Four power diodes on the output side of a converter lose 30 W together, and this part passes that heat to air blown along the board's edge at about 1.7 m/s. Datums are the board's top face, the plane against which the insulated diodes are pressed, and the first diode's centre. The diodes are 16 mm wide, centred at 0, 19, 45 and 64 mm along the air stream. Behind the plane, the chassis wall is 15.9 mm away. An insulating film lies 33 mm above the board. Spring clips 0.8 mm thick, with screw heads 2.1 mm high, fix to the part's top at each diode's centre, 2.3 mm behind the plane. The board is 1.6 mm thick and carries the part from below, by screws through two 2.7 mm holes at 0 and 45 mm along the air stream, 2.5 mm behind the plane. Yearly need: 30,000.

Fins along the air stream have one section throughout, so the part is sawn from an extruded bar of 6063-T6 aluminium, then drilled and tapped in a jig.

The length of 81 mm covers the diodes' 80 mm. Clips and screw heads take 2.9 mm of the 33, so a height of 29.5 mm leaves 0.6 mm under the film. The depth of 15.5 mm nearly fills the way to the wall, which keeps air from passing round the fins.

A 5 mm base spreads the heat and holds the M2.5 threads: four in the top for the clips, two underneath for screws through the board, each 6.5 mm deep. Nine fins, 10.5 mm long, taper from 1.3 to 0.9 mm, with round roots and tips for the extrusion die.

Their flanks give 9 × 2 × 10.5 × 81 = 15,300 mm². At an assumed 45 W/m²K, 30 W warms them about 44 K above the air between them. That air warms too: at 1.7 m/s the gaps' 204 mm² pass 0.35 l/s, which takes up only 0.40 W/K. The flanks give off 0.69 W/K, so the heat sink settles 30 / (0.40 × (1 − e^(−0.69/0.40))) = 91 K above the incoming air, to be tested before the die is cut. If the diodes or the board can't bear that, a baffle must lead air through the fins twice as fast, which brings it to about 65 K.

CAD program (FreeCAD, mm):

```python
"""Output heat sink. z = 0 is the board's top face, x = 33 the diodes' plane, y = 218 the first diode's centre."""

import FreeCAD as App
import Part
from FreeCAD import Vector

SIDES = (-1, 1)
COOLER_X, COOLER_BASE, COOLER_H, COOLER_THREAD, FINS, FIN_X, FIN_T = 33, 5, 29.5, 6.5, 9, 48.5, (1.3, 0.9)
COOLER, COOLER_FEET = (209.5, 290.5), (218, 263)
COOLER_SCREWS = [(COOLER_X + COOLER_BASE / 2, y) for y in COOLER_FEET]
SEATS = (227.5, 272.5)  # y
CLIP_X = COOLER_X + 2.3
PAIR = 9.5
CLIP_SCREWS = [(CLIP_X, y + k * PAIR) for y in SEATS for k in SIDES]

start, end = COOLER
(root, tip), base = FIN_T, COOLER_X + COOLER_BASE


def cooler_section():
    """A base and its tapered fins."""
    corners = [(COOLER_X, 0)]
    for k in range(FINS):
        z = root / 2 + k * (COOLER_H - root) / (FINS - 1)
        corners += [(base, z - root / 2), (FIN_X, z - tip / 2), (FIN_X, z + tip / 2), (base, z + root / 2)]
    corners.append((COOLER_X, COOLER_H))
    return Part.Face(Part.makePolygon([Vector(x, start, z) for x, z in [*corners, corners[0]]]))


def long_edges(shape, x):
    """The edges that run the length of the sink at this x."""
    middle = (start + end) / 2
    return [
        e for e in shape.Edges
        if abs(e.CenterOfMass.y - middle) < 0.01 and abs(e.CenterOfMass.x - x) < 0.01
    ]


sink = cooler_section().extrude(Vector(0, end - start, 0))
sink = sink.makeFillet(0.4, long_edges(sink, COOLER_X) + long_edges(sink, FIN_X))

# the roots between the fins, without the two outermost corners
roots = [e for e in long_edges(sink, base) if root / 2 < e.CenterOfMass.z < COOLER_H - root / 2]
sink = sink.makeFillet(0.8, roots)

# clip screws from the top, cooler screws from below
holes = [Part.makeCylinder(1.25, COOLER_THREAD, Vector(x, y, COOLER_H - COOLER_THREAD)) for x, y in CLIP_SCREWS]
holes += [Part.makeCylinder(1.25, COOLER_THREAD, Vector(x, y, 0)) for x, y in COOLER_SCREWS]

result = sink.cut(holes)
Part.show(result)
```
